In a parallelogram robot, this lever turns with a shoulder gear unit, moves the forearm through a link and carries a counterweight.

Distances are sideways from the robot's mid-plane, or rearward from the shoulder axis.
- Gear unit: output face at 215 mm, 140 mm spigot, twelve M16 bolts on a 220 mm circle, one 10 mm dowel on the same circle, midway between two bolts and 90° below the link's pin.
- The lower arm's round hub, up to 296 mm across, fills 102 to 152 mm on the same axis. It holds a roller bearing, 110 mm bore, from 107 to 152 mm, which the lever must support itself on. Above the hub stands the arm, its back 43 mm behind the axis. A web at 112 to 147 mm sideways joins this back to the hub, whose rim it meets about 73 mm behind the axis and 129 mm above it.
- Link: eye 50 mm wide and 122 across, centred at 85 mm sideways and 475 mm out, 2.5° above the counterweight's line. Its pin is 66 mm thick in the lever, with 120 mm heads. Above the eye the link bows up to 186 mm rearward. It pulls up to 92 kN.
- Counterweight: 415 kg, centred about 0.92 m out. Its seat is 82 mm above that line, with M20 threads at 834 and 900 mm out and two 10 mm dowels at 867 mm, all of them 57 and 113 mm sideways.
- A 63 mm rubber buffer, 40 mm high, with an M10 stud cushions the folded arm. It meets the arm's back when the line from the axis to the link's pin comes within about 50° of the arm.
- 60 a year, from a shop that pours no wall over 60 mm.

The difficulty is that the drive lies outside the arm's hub and the link inside it. A flat lever cannot join them. I use a 330 mm hub disc outside, a beam in the link's plane, and between them a neck shaped as a sector of a ring. The neck's inner radius is 152 mm, 4 mm clear of the arm's hub. Its ends run out toward the disc, so that they do not stop square over the beam.

Such a shape calls for casting. Ductile iron in a sand core package suits 60 a year, with machining only at the seats.

A 110 mm journal on the hub carries the roller bearing, so most of the link's pull passes into the arm close to its own plane. The beam is a fork with a 54 mm slot round the 50 mm eye. Its 66 mm pin seats are 34 mm long each: 92,000 / (2 x 66 x 34) = 20 MPa.

Behind the fork, a solid tongue 57 mm thick takes the counterweight on a milled pad, with four M20 bolts from below and two dowels.

The shop's limit of 60 mm sets the thickness of the tongue and of the hub disc, which both have 60 mm as cast, with 3 mm of stock. The underside behind the fork lies 25 mm above the counterweight's line, from 770 mm out to the tongue's end. At 18 mm it would be flush with the heads of the M20 bolts, but the tongue would be cast 67 mm thick; so the heads stand 7 mm out of it, still above the underside of the fork. The disc's inner face is at 158 mm sideways, 6 mm clear of the arm's hub; at 154 mm it would clear the hub too, but the disc would be cast 64 mm thick.

The part in build123d (millimetres):

```python
"""Crank."""

import math
from collections import namedtuple
from functools import cache
from build123d import *

CRANK = 475  # crank and elbow lever
LINK_Y = 85  # plane of the rear link
WEIGHT_TILT = 2.5  # the counterweight's seat against the line of the crank pin
STOCK = 3  # on cast faces that are machined
N7 = 0.02  # the roller bearing's journal, over size
LEAD = 1  # lead-in chamfers
Facing = namedtuple("Facing", "side circles top floor core", defaults=(0,))  # a raised face inside a belt round circles (u, v, r)
Pad = namedtuple("Pad", "side size top floor at")  # an oblong face with air all round
Seat = namedtuple("Seat", "side d top floor at core cored fit lead", defaults=((0, 0), 0, False, False, LEAD))  # core: the hole that is there
Spigot = namedtuple("Spigot", "side d outer top floor at", defaults=((0, 0),))
Slot = namedtuple("Slot", "side size top floor at")  # a keyway
Guide = namedtuple("Guide", "side d top floor at angle")  # a short slot for a dowel of that diameter; angle: the way in which the dowel is free
Holes = namedtuple("Holes", "side spots top d depth tap thread sink sunk ream point fine", defaults=(0, 0, 0, 0, False, 140, 0))  # fine: the pitch, if it is not coarse
Bolts = namedtuple("Bolts", "m length side level spots")  # level: the face under the heads
Bearing = namedtuple("Bearing", "bore outside width")
PITCH = {3: 0.5, 4: 0.7, 5: 0.8, 6: 1, 8: 1.25, 10: 1.5, 12: 1.75, 16: 2, 20: 2.5, 36: 3}
TAP_DRILL = {3: 2.5, 4: 3.3, 5: 4.2, 6: 5, 8: 6.8, 10: 8.5, 12: 10.2, 16: 14, 20: 17.5, 36: 33}
CLEAR = {3: 3.4, 4: 4.5, 5: 5.5, 6: 6.6, 8: 9, 10: 11, 12: 13.5, 16: 17.5, 20: 22}
SINK = {4: 8, 5: 10, 6: 11, 8: 14.5, 10: 17.5, 12: 19.5, 16: 26, 20: 33}
JIG_POINT = 118  # drills of the jig; those of the mill have 140 degrees


def polar(r, angle, at=(0, 0)):
    return at[0] + r * math.cos(math.radians(angle)), at[1] + r * math.sin(math.radians(angle))


def ring(circle, count, first=0, at=(0, 0)):
    return [polar(circle / 2, first + 360 * k / count, at) for k in range(count)]


def grid(us, vs):
    return [(u, v) for u in us for v in vs]


S23022 = Bearing(110, 170, 45)
BUFFER_D = 63
BUFFER_M = 10
BUFFER_STUD = 14
DOWEL_D, DOWEL_LENGTH = 10, 24  # one clocks the lever on its gear unit, two place the counterweight
GUIDE_PLAY, GUIDE_RUN = 0.04, 1  # a dowel's slot: its play across, and its room to each end
OUTPUT_Y = 215
CARRIER_D = 280
CARRIER_PILOT = 140
OUTPUT_CIRCLE = 220
OUTPUT_BOLTS = Bolts(16, 160, "+Z", 350, ring(OUTPUT_CIRCLE, 12, 15))
OUTPUT_DOWEL = (OUTPUT_CIRCLE / 2, 0)
SMALL_HUB_FACE = 152
CRANK_PIN = polar(CRANK, WEIGHT_TILT)
CRANK_DISC, CRANK_DISC_IN, CRANK_NECK, NECK_ANGLES = 330, 161, (152, 205), (-92, 32)  # the neck is a sector of a ring; its blend lies 3 further in than the disc, and with it the hub is cast 60 thick
CRANK_RUN_OUT = [(20, 45), (72, 45), (140, 115), (20, 115)]  # y, z: the neck's upper end is a rib that rises toward the hub
CRANK_RELIEF = [(60, 20), (137, 20), (170, 125), (60, 125)]  # room in that rib for the lower arm's web when the forearm folds down
CRANK_BUFFER = ((195, 35, 114), 141)  # meets the lower arm's back when the forearm folds down
TONGUE_LOW, TONGUE_TOP, TONGUE_PAD = 25, 82, (818, 924)  # cast 60 thick with its stock, the most that the shop pours
CRANK_SIDE = [(120, -100), (452, -68, 200), (674, 5, 200), (755, 5, 8), (770, TONGUE_LOW, 8), (935, TONGUE_LOW, 8), (935, 80), (784, 80), (784, 138, 6), (580, 132, 200), (445, 92, 200), (120, 40)]
FORK_HALF, FORK_FACE, FORK_SLOT, FORK_BOSS = 58, 61, 27, 122
FORK_RAMP = [(715, 60), (790, 92), (790, 145), (715, 145)]  # room for the knee of the rear link
WEIGHT_BOLTS = Bolts(20, 80, "-Z", 38, grid((834, 900), (LINK_Y - 28, LINK_Y + 28)))
WEIGHT_DOWELS = grid((867,), (LINK_Y - 28, LINK_Y + 28))
PIN_SEAT = 66
WAY = {"X": Vector(1, 0, 0), "Y": Vector(0, 1, 0), "Z": Vector(0, 0, 1)}
CUT, KEEP = Mode.SUBTRACT, Mode.INTERSECT


def sign(side):
    return -1 if side[0] == "-" else 1


def point(axis, level, at=(0, 0)):
    return Vector({"X": (level, *at), "Y": (at[0], level, at[1]), "Z": (*at, level)}[axis[-1]])


def sheet(axis, level):
    """The sketch plane square to an axis."""
    return {"X": Plane.YZ.offset(level), "Y": Plane.XZ.offset(-level), "Z": Plane.XY.offset(level)}[axis[-1]]


def toward(side, level=0, at=(0, 0), turn=0):
    """The place at which a piece's own z points to that side; its x lies at the angle turn in the sketch plane."""
    return Plane(point(side, level, at), x_dir=point(side, 0, polar(1, turn)), z_dir=WAY[side[-1]] * sign(side)).location


def outline(corners):
    """A sketch through corners (u, v), or (u, v, radius) where they are rounded."""
    with BuildSketch(mode=Mode.PRIVATE) as sketch:
        Polygon(*[c[:2] for c in corners], align=None)
        for u, v, *radius in corners:
            if radius:
                fillet(sketch.vertices().sort_by_distance((u, v, 0))[0], radius[0])
    return sketch.sketch


def tangents(circles):
    """The straight runs of a belt that goes anticlockwise round circles (u, v, r)."""
    runs = []
    for (u0, v0, r0), (u1, v1, r1) in zip(circles, [*circles[1:], circles[0]]):
        angle = math.degrees(math.atan2(v1 - v0, u1 - u0) - math.acos((r0 - r1) / math.hypot(u1 - u0, v1 - v0)))
        runs.append((polar(r0, angle, (u0, v0)), polar(r1, angle, (u1, v1))))
    return runs


def belt(*circles):
    """The sketch that a belt round these circles encloses."""
    with BuildSketch(mode=Mode.PRIVATE) as sketch:
        if len(circles) == 1:
            with Locations(circles[0][:2]):
                Circle(circles[0][2])
        else:
            runs = tangents(circles)
            with BuildLine():
                for (a, b), (c, _) in zip(runs, [*runs[1:], runs[0]]):
                    Line(a, b)
                    TangentArc(b, c, tangent=Vector(b) - Vector(a))
            make_face()
    return sketch.sketch


def oblong(u0, u1, v0, v1, radius=0):
    return outline([(u, v, radius) if radius else (u, v) for u, v in ((u0, v0), (u1, v0), (u1, v1), (u0, v1))])


def slab(axis, shape, start, end, edge=0, draft=0, mode=Mode.ADD):
    """Extrudes a sketch from level to level; draft narrows it toward the end, and edge rounds it there."""
    way = WAY[axis] * math.copysign(1, end - start)
    with BuildPart(mode=Mode.PRIVATE) as prism:
        face = sheet(axis, start) * shape.face()
        extrude(face if face.normal_at().dot(way) > 0 else -face, abs(end - start), taper=draft)
        if edge:
            fillet(prism.faces().sort_by(Axis((0, 0, 0), way))[-1].edges(), edge)
    add(prism.part, mode=mode)


def disc(axis, d, start, end, at=(0, 0), edge=0, draft=0, mode=Mode.ADD):
    slab(axis, belt((*at, d / 2)), start, end, edge, draft, mode)


def revolved(profile):
    """The solid of a profile (r, level) turned about z."""
    with BuildPart(mode=Mode.PRIVATE) as solid:
        revolve(Plane.XZ * outline(profile).face(), Axis.Z)
    return solid.part


def spun(side, profile, at=(0, 0), mode=Mode.ADD):
    add(revolved(profile).moved(toward(side, 0, at, 200)), mode=mode)


def bush(bore, outside, start, end):
    return [(bore / 2, start), (outside / 2, start), (outside / 2, end), (bore / 2, end)]


def tool_room(cut):
    """What one machined feature takes away."""
    up = sign(cut.side)
    if isinstance(cut, Holes):
        r, tip = cut.d / 2, cut.d / 2 / math.tan(math.radians(cut.point / 2))
        steps = [(cut.sink / 2, -cut.sunk)] * bool(cut.sink) + [(cut.tap / 2, -cut.thread)] * bool(cut.tap) + [(r, -cut.depth)]
        profile, level = [(0, 0)], 0
        for radius, floor in steps:
            profile, level = [*profile, (radius, level), (radius, floor)], floor
        hole = revolved([*profile, (0, level - tip)])
        return [hole.moved(toward(cut.side, cut.top, at, 200)) for at in cut.spots]
    with BuildPart(mode=Mode.PRIVATE) as room:
        if isinstance(cut, Facing):
            slab(cut.side[-1], belt(*((u, v, r + 2) for u, v, r in cut.circles)), cut.floor, cut.top + up)
        elif isinstance(cut, Guide):
            slab(cut.side[-1], belt(*((*polar(way * GUIDE_RUN, cut.angle, cut.at), (cut.d + GUIDE_PLAY) / 2) for way in (-1, 1))), cut.floor, cut.top + up)
        elif isinstance(cut, (Pad, Slot)):
            (u, v), (w, h) = cut.at, cut.size
            run = [(u + way * (w - min(w, h)) / 2, v + way * (h - min(w, h)) / 2, min(w, h) / 2) for way in (-1, 1)]
            shape = belt(*run) if isinstance(cut, Slot) else oblong(u - w / 2 - 2, u + w / 2 + 2, v - h / 2 - 2, v + h / 2 + 2)
            slab(cut.side[-1], shape, cut.floor, cut.top + up)
        else:
            r, depth = cut.d / 2, abs(cut.top - cut.floor)
            if isinstance(cut, Spigot):
                profile = [(r, -depth), (cut.outer / 2, -depth), (cut.outer / 2, 4), (r - LEAD, 4), (r - LEAD, 0), (r, -LEAD)]
            elif isinstance(cut, Seat) and cut.fit and cut.lead:
                profile = [(0, -depth), (r, -depth), (r, -cut.lead), (r + cut.lead, 0), (0, 0)]
            else:
                profile = bush(0, cut.d, -depth, 0)
            add(revolved(profile).moved(toward(cut.side, cut.top, cut.at, 200)))
    return [room.part]


def machine(cuts):
    if cuts:
        add([room for cut in cuts for room in tool_room(cut)], mode=CUT)


def core_out(cuts):
    """Casts the large seats with their stock."""
    for cut in cuts:
        if isinstance(cut, Seat) and cut.cored:
            through = cut.core >= cut.d - 2 * STOCK
            floor = cut.floor + sign(cut.side) * (-1 if through else STOCK)
            disc(cut.side[-1], cut.d - 2 * STOCK, floor, cut.top + sign(cut.side) * 5 * STOCK, cut.at, mode=CUT)


def machined(casting, cuts):
    with BuildPart() as piece:
        add(casting)
        machine(cuts)
    return piece.part


def threaded(side, spots, top, m, thread, **more):
    return Holes(side, spots, top, TAP_DRILL[m], thread + math.ceil(2 * PITCH[m]), m, thread)._replace(**more)


def tapped(bolts, face):
    """Blind threads for these bolts, from the face that they enter."""
    return threaded(bolts.side, bolts.spots, face, bolts.m, math.ceil(bolts.length - abs(bolts.level - face) + 1.5 * PITCH[bolts.m]))


def passed(bolts, top, bottom):
    """Clearance holes for these bolts, counterbored if their heads lie under top."""
    sunk = abs(top - bolts.level)
    return Holes(bolts.side, bolts.spots, top, CLEAR[bolts.m], abs(top - bottom) + 1, sink=SINK[bolts.m] if sunk else 0, sunk=sunk)


def dowelled(side, spots, top, d=DOWEL_D, depth=DOWEL_LENGTH / 2 + 2):
    return Holes(side, spots, top, d, depth, ream=True)


def guided(side, at, top, d=DOWEL_D, depth=DOWEL_LENGTH / 2 + 1, centre=(0, 0)):
    """The slot for a dowel that only clocks the piece. It points at the pilot or the dowel that centres it, so that their distance is free."""
    return Guide(side, d, top, top - sign(side) * depth, at, math.degrees(math.atan2(at[1] - centre[1], at[0] - centre[0])))


def on_side(bolts, side, at=(0, 0), middle=0):
    """Bolts that are given along their own z, as they lie on that side of a link."""
    return bolts._replace(side=side, level=middle + sign(side) * bolts.level, spots=[(u + at[0], v + at[1]) for u, v in bolts.spots])


def buffer_place(at, angle):
    return Plane(at, x_dir=(0, 1, 0), z_dir=point("Y", 0, polar(1, angle))).location


def buffer_seat(at, angle, left, right, depth):
    with BuildPart(mode=Mode.PRIVATE) as seat:
        slab("Z", oblong(left, right, -BUFFER_D / 2, BUFFER_D / 2, 4), 0, -depth, edge=3)
    add(seat.part.moved(buffer_place(at, angle)))


def with_holes(piece, cut, *places):
    """The piece with these holes in slanted faces."""
    with BuildPart() as drilled:
        add(piece)
        add([room.moved(place) for place in places for room in tool_room(cut)], mode=CUT)
    return drilled.part


BUFFER_THREAD = threaded("+Z", [(0, 0)], 0, BUFFER_M, BUFFER_STUD + 3, point=JIG_POINT)


def output_cuts(side, turn=0):
    """The face that is bolted to a shoulder reducer."""
    way = sign(side)
    return [
        Facing(side, [(0, 0, CARRIER_D / 2 + 5)], way * (OUTPUT_Y + STOCK), way * OUTPUT_Y, 60),
        Seat(side, CARRIER_PILOT, way * OUTPUT_Y, way * (OUTPUT_Y - 6), core=60, fit=True),
        tapped(on_side(OUTPUT_BOLTS, side)._replace(spots=ring(OUTPUT_CIRCLE, 12, 15 + turn)), way * OUTPUT_Y),
        guided(side, polar(OUTPUT_DOWEL[0], 270 + turn), way * OUTPUT_Y),
    ]


def fork_cuts(side, at):
    way = sign(side)
    face = LINK_Y + way * FORK_FACE
    return [Facing(side, [(*at, FORK_BOSS / 2)], face + way * STOCK, face, PIN_SEAT - 2 * STOCK),
            Seat(side, PIN_SEAT, face, LINK_Y + way * (FORK_SLOT - 1), at, PIN_SEAT - 2 * STOCK, cored=True, fit=True)]


FORK_EYE = bush(0, FORK_BOSS, LINK_Y - FORK_FACE - STOCK, LINK_Y + FORK_FACE + STOCK)
CRANK_SHOULDER = SMALL_HUB_FACE
CRANK_CUTS = [
    *output_cuts("+Y", WEIGHT_TILT),
    *fork_cuts("+Y", CRANK_PIN),
    Spigot("-Y", S23022.bore + N7, S23022.bore + 40, CRANK_SHOULDER - S23022.width, CRANK_SHOULDER),
    *fork_cuts("-Y", CRANK_PIN),
    Pad("+Z", (TONGUE_PAD[1] - TONGUE_PAD[0], 100), TONGUE_TOP + STOCK, TONGUE_TOP, (sum(TONGUE_PAD) / 2, LINK_Y)),
    dowelled("+Z", WEIGHT_DOWELS, TONGUE_TOP),
    passed(WEIGHT_BOLTS, TONGUE_LOW - 1, TONGUE_TOP + STOCK),
]


@cache
def crank_casting():
    with BuildPart() as crank:
        slab("Y", outline(CRANK_SIDE), LINK_Y - FORK_HALF, LINK_Y + FORK_HALF, edge=5)
        disc("Y", 2 * CRANK_NECK[0] + 2, 0, CRANK_DISC_IN, mode=CUT)
        with BuildPart():  # the neck, with a blend into the hub; both its ends run out toward the hub
            (inner, outer), (first, last) = CRANK_NECK, NECK_ANGLES
            spun("Y", [(inner, LINK_Y - FORK_HALF + 2), (outer, LINK_Y - FORK_HALF + 2, 6), (outer, OUTPUT_Y - 10, 6), (inner - 12, OUTPUT_Y - 10), (inner - 12, CRANK_DISC_IN - 1), (inner, CRANK_DISC_IN - 1, 8)])
            slab("Y", outline([(0, 0), *(polar(600, a) for a in (first, (first + last) / 2, last))]), 0, 220, mode=KEEP)
            slab("Z", outline([(120, 20), (-90, CRANK_DISC_IN), (-90, 20)]), -220, 0, mode=CUT)
            slab("X", outline(CRANK_RUN_OUT), 0, 220, mode=CUT)
            slab("Y", outline(CRANK_RELIEF), 0, CRANK_DISC_IN - 3, edge=12, mode=CUT)
        disc("Y", CRANK_DISC, CRANK_DISC_IN, OUTPUT_Y - 6, edge=5)
        slab("Y", belt((*polar(CRANK_NECK[1] - 62, NECK_ANGLES[1] - 12), 60), (0, 0, CRANK_DISC / 2 - 3)), CRANK_DISC_IN - 3, OUTPUT_Y - 12, edge=5)  # leads the neck's upper end into the hub
        disc("Y", CARRIER_D + 10, CRANK_DISC_IN + 5, OUTPUT_Y + STOCK)
        disc("Y", S23022.bore + 16, CRANK_DISC_IN + 5, CRANK_SHOULDER - STOCK)
        disc("Y", S23022.bore + 2 * STOCK, CRANK_DISC_IN, CRANK_SHOULDER - S23022.width)
        spun("Y", FORK_EYE, CRANK_PIN)
        slab("Z", oblong(*TONGUE_PAD, LINK_Y - 50, LINK_Y + 50, 8), 70, TONGUE_TOP + STOCK)
        slab("Z", oblong(210, 745, LINK_Y - FORK_SLOT, LINK_Y + FORK_SLOT, 20), -200, 200, mode=CUT)  # the fork
        slab("Y", outline(FORK_RAMP), LINK_Y - FORK_SLOT, LINK_Y + FORK_SLOT, mode=CUT)
        buffer_seat(*CRANK_BUFFER, -32, 32, 36)
        slab("Y", outline([(172, -10, 10), (176, 88), (242, 112), (285, -10, 10)]), CRANK_BUFFER[0][1] - 30, CRANK_BUFFER[0][1] + 30)
        disc("Y", 60, 100, 230, mode=CUT)
        core_out(CRANK_CUTS)
    return crank.part


result = with_holes(machined(crank_casting(), CRANK_CUTS), BUFFER_THREAD, buffer_place(*CRANK_BUFFER))
```
